A robot arm needs a mounting plate inside its cabinet. Zero is the arm's axis on the plate's top face. The arm's foot is 158 mm across and held by four M8 screws at radius 66 mm, 17.5° either side of the +y and -y directions; they reach 10 mm below the top face. A cable plug 28 mm across must pass down through the middle. Underneath stand four steel posts, 40 mm square, centred at x ±120, y -60 and 270. The sheet-metal hood drops over everything: its inner faces are at y -93 and 303, and its top sheet lies on the plate. With 5 kg in its hand the arm weighs 28 kg, and when it reverses hard it tilts the plate with about 250 N m in any direction. 200 a year.

Four steel posts suggest welding, so the plate is laser-cut S235, 300 x 388 mm. It overhangs the posts by 9 to 10 mm, room for a fillet weld all round, and stays 4 mm clear of the hood on both sides.

The thickness is 12 mm, so that all 10 mm of each M8 screw finds thread in the plate itself and no nuts are needed where nobody can reach. For bending I count only a strip as wide as the foot, less the cable hole: 118 mm. The arm's axis lies 60 mm from the front posts and 270 mm from the rear ones, so up to 250 × 270 / 330 = 205 N m bends one side: 205 000 / (118 × 12² / 6) = 72 MPa, far below yield.

The cable hole is 40 mm, which lets the 28 mm plug through at an angle. The corners have a 6 mm radius. The M8 holes are tapped right through.

CAD program (CadQuery, mm):

```python
"""Arm plate, drawn at its height in the cabinet: Z runs up from the floor, so the brief's zero lies at z = 698."""

import math
import cadquery as cq

FOOT_PCD = 132
FOOT_WAY = 40
FOOT_BOLTS = (72.5, 107.5, 252.5, 287.5)
DECK = 700
FRONT = -95
REAR = 305
SHEET = 2
MIDDLE = (FRONT + REAR) / 2
PLATE_T = 12
ARM_PLATE = 300
MOUNT = DECK - SHEET  # the arm plate's top


def polar(r, angle):
    return r * math.cos(math.radians(angle)), r * math.sin(math.radians(angle))


INNER = (FRONT + SHEET, REAR - SHEET)
ARM_PLATE_SIZE = (ARM_PLATE, INNER[1] - INNER[0] - 8)

result = (
    cq.Workplane("XY", origin=(0, MIDDLE, MOUNT - PLATE_T))
    .rect(*ARM_PLATE_SIZE)
    .extrude(PLATE_T)
    .edges("|Z")
    .fillet(6)
    .faces(">Z")
    .workplane(origin=(0, 0, MOUNT))
    .hole(FOOT_WAY)
    .faces(">Z")
    .workplane(origin=(0, 0, MOUNT))
    .pushPoints([polar(FOOT_PCD / 2, a) for a in FOOT_BOLTS])
    .hole(8)
)
```
